We need the pivot for a folding lantern handle. It joins a fixed steel lug, 1.5 mm thick with a 3.2 mm hole, to the handle's flat eye, 2 mm thick with a 4.8 mm hole, which lies on the lug's outer face. These are sizes before a powder coat of 60 to 80 microns on every face. The eye has to turn freely through 112 degrees each way after the joint is closed, and it lifts with up to 30 N. On the lug's inner side the lantern's cap lies 5.5 mm below the axis. The joint is made after coating, is seen from outside, and lives outdoors. 100,000 a year.

Closing the joint must not clamp the eye. A shoulder, 4.5 mm in diameter and 2.3 mm long, takes the setting force directly onto the lug. The coated eye is at most 2.16 mm thick and its hole at least 4.64 mm wide, so 0.14 mm of play is left along the axis and, with the rivet's own thin paint, about 0.1 mm across it. The setting force may crush the lug's coat and that paint under the shoulder, up to about 0.1 mm together; the eye then has only about 0.04 mm left along the axis, but is still free.

A 3 mm shank passes through the lug. Its end has a 2 mm bore that reaches 1 mm into the lug, and the thin wall rolls over to a 5 mm collar with little force on the coat. The collar clears the cap by 3 mm. Where the shank meets the shoulder it is solid: 30 N at 1.3 mm gives 39 N mm, about 15 MPa.

The domed head, 7.5 mm wide and 2 mm high, covers the eye's hole. It is cold headed from C10C steel and painted black.

CAD program (CadQuery, mm):

```python
"""Rivet. As set, with its tail rolled over the lug."""

import math

import cadquery as cq

STRIP = 1.5  # thickness of the lug
WIRE = 5
FLAT_THICK = 0.4 * WIRE
RIVET_D = 3
SHOULDER_D = 4.5
SHOULDER = FLAT_THICK + 0.3  # leaves the coated eye free under the head
RIVET_HEAD_D = 7.5
RIVET_HEAD_H = 2
RIVET_BORE = 2
RIVET_BORE_DEPTH = 1  # into the lug, from its inner face
RIVET_ROLL_D = 5
RIVET_ROLL_H = 0.6
RIVET_ROLL_R = 0.5
RIVET_GRIP = STRIP + SHOULDER
RIVET_DOME_R = (RIVET_HEAD_D**2 / 4 + RIVET_HEAD_H**2) / (2 * RIVET_HEAD_H)


def rivet(length, bore_depth):
    """Semi-tubular shoulder rivet as headed: the dome stands on z = 0, the shank points down."""
    half = math.asin(RIVET_HEAD_D / 2 / RIVET_DOME_R) / 2
    dome_mid = (RIVET_DOME_R * math.sin(half), RIVET_HEAD_H - RIVET_DOME_R * (1 - math.cos(half)))
    return (
        cq.Workplane("XZ")
        .moveTo(0, RIVET_HEAD_H)
        .lineTo(0, bore_depth - length)
        .lineTo(RIVET_BORE / 2, bore_depth - length)
        .lineTo(RIVET_BORE / 2, -length)
        .lineTo(RIVET_D / 2, -length)
        .lineTo(RIVET_D / 2, -SHOULDER)
        .lineTo(SHOULDER_D / 2, -SHOULDER)
        .lineTo(SHOULDER_D / 2, 0)
        .lineTo(RIVET_HEAD_D / 2, 0)
        .threePointArc(dome_mid, (0, RIVET_HEAD_H))
        .close()
        .revolve(360, (0, 0, 0), (0, 1, 0))
    )


roll = (
    cq.Sketch()
    .push([((RIVET_ROLL_D + RIVET_BORE) / 4, -RIVET_GRIP - RIVET_ROLL_H / 2)])
    .rect((RIVET_ROLL_D - RIVET_BORE) / 2, RIVET_ROLL_H)
    .reset()
    .vertices("<Y")
    .fillet(RIVET_ROLL_R)
    .reset()
)

result = rivet(RIVET_GRIP, RIVET_BORE_DEPTH).union(
    cq.Workplane("XZ").placeSketch(roll).revolve(360, (0, 0, 0), (0, 1, 0))
)
```
